Design the panel that closes the rear of a wall cabinet against dust and view. Its inside opening is 484 mm wide and 628 mm high, edged all round by grooves 3.6 mm wide and 6 mm deep. In both upper corners a hanger passes through the panel's plane, within 12 mm of the side and 32 mm of the top; a cover in front hides everything up to 20 mm from the side and 35.8 mm from the top. The panel slides in sideways, past a hanger already fitted, before the last side goes on. It bears none of the hanging load, but lives in steam. Yearly need: 20,000.

With no hanging load to carry, a 3 mm MDF sheet is enough, trimmed on the router and painted against the steam. It leaves 0.6 mm in the grooves for paint and scatter.

The sheet measures 495 x 639 mm. That puts 5.5 mm into each groove and leaves 0.5 mm at the groove's floor, so the panel cannot hold the cabinet's joints apart.

Both upper corners are cut out, not pierced, because the panel must slide past a fitted hanger. Seen from inside, each notch is 18 mm wide and 34 mm high: larger than the hanger's 12 x 32 mm, and still hidden by the cover. The inner corner has a 4 mm radius, which a router cutter leaves by itself.

The part in OpenSCAD (millimetres):

```openscad
// Back.

$fn = 96;

WIDTH = 516;
HEIGHT = 660;
BOARD = 16;
INSIDE = WIDTH - 2 * BOARD;
BACK_T = 3;
BACK_LAP = 5.5;
// the hooks pass through the back's upper corners
NOTCH_W = 18;
NOTCH_H = 34;
NOTCH_R = 4;
BACK_W = INSIDE + 2 * BACK_LAP;
BACK_H = HEIGHT - 2 * (BOARD - BACK_LAP);

module notches() {
    for (x = [BACK_W / 2, -BACK_W / 2])
        translate([x, BACK_H / 2])
            offset(r = NOTCH_R)
                square([2 * (NOTCH_W + BACK_LAP - NOTCH_R),
                        2 * (NOTCH_H + BACK_LAP - NOTCH_R)], center = true);
}

module back() {
    translate([0, 0, -BACK_T])
        linear_extrude(BACK_T)
            difference() {
                square([BACK_W, BACK_H], center = true);
                notches();
            }
}

back();
```
